Between a robot's fixed base and the disc that turns above it, rollers and stops would be visible from the side. A fixed ring must hide them.

Measured from the centre and top face of the base's deck:
- The deck is 332 mm in diameter and 2 mm thick. It has four 3.4 mm holes at 161.5 mm radius, 90 degrees apart, open from below. Screws are 2.9 x 9.5 mm.
- The turning disc has a radius of 168 mm, and its underside is 13.5 mm up. It must never rub.
- Stop posts inside reach out to a radius of 154.5 mm.
- A movable skirt outside has its top edge 0.5 mm below the deck's top, at about 170 mm radius. The ring should cover that edge.
- The only load is a hand resting on it. Children can touch the outer edge.
- Indoors, pale colour, 30 a year.

This is a flat ring with one visible edge, so I rout it from 12 mm ABS sheet in the shell colour. Nothing about it needs a mould.

The height of 12 mm leaves 1.5 mm under the turning disc. The bore of 312 mm clears the stop posts by 1.5 mm. The outside, 344 mm, overhangs the deck by 6 mm and covers the skirt's top edge. The outer top edge is rounded to 2 mm, since hands will find it.

Four 2.2 mm pilot holes match the deck's. The 2.9 mm screws cut their own threads from below and reach 7.5 mm into the plastic, so no head shows. At the holes, 4.4 mm of material remains toward the bore. The pilots go right through, which lets the router drill them in the same holding; the turning disc covers their upper ends.

CAD program (build123d, mm):

```python
"""Base rim."""

import math
from build123d import *

PILOT = {2.2: 1.7, 2.9: 2.2}
SKIRT_R = 172
BUMPERS = 8
RIM_R, RIM_H, RIM_EDGE, RIM_SCREW_R = (156, SKIRT_R), 12, 2, 161.5
ADD = Mode.ADD
CUT = Mode.SUBTRACT
APART = Mode.PRIVATE


def sin(angle):
    return math.sin(math.radians(angle))


def cos(angle):
    return math.cos(math.radians(angle))


def polar(r, angle):
    return r * cos(angle), r * sin(angle)


def bolt_circle(r, count, first=0):
    return [polar(r, first + k * 360 / count) for k in range(count)]


def prism(sketch, z0, z1, mode=ADD, on=Plane.XY):
    extrude(on.offset(z0) * sketch, z1 - z0, dir=on.z_dir, mode=mode)


def rod(d, z0, z1, at=((0, 0),), mode=ADD, on=Plane.XY):
    with BuildSketch(mode=APART) as s:
        with Locations(*at):
            Circle(d / 2)
    prism(s.sketch, z0, z1, mode, on)


RIM_HOLES = bolt_circle(RIM_SCREW_R, 4, 180 / BUMPERS)

with BuildPart() as p:
    rod(2 * RIM_R[1], 0, RIM_H)
    fillet(p.edges().sort_by(Axis.Z)[-1], RIM_EDGE)
    rod(2 * RIM_R[0], 0, RIM_H, mode=CUT)
    rod(PILOT[2.9], 0, RIM_H, RIM_HOLES, CUT)

result = p.part
```
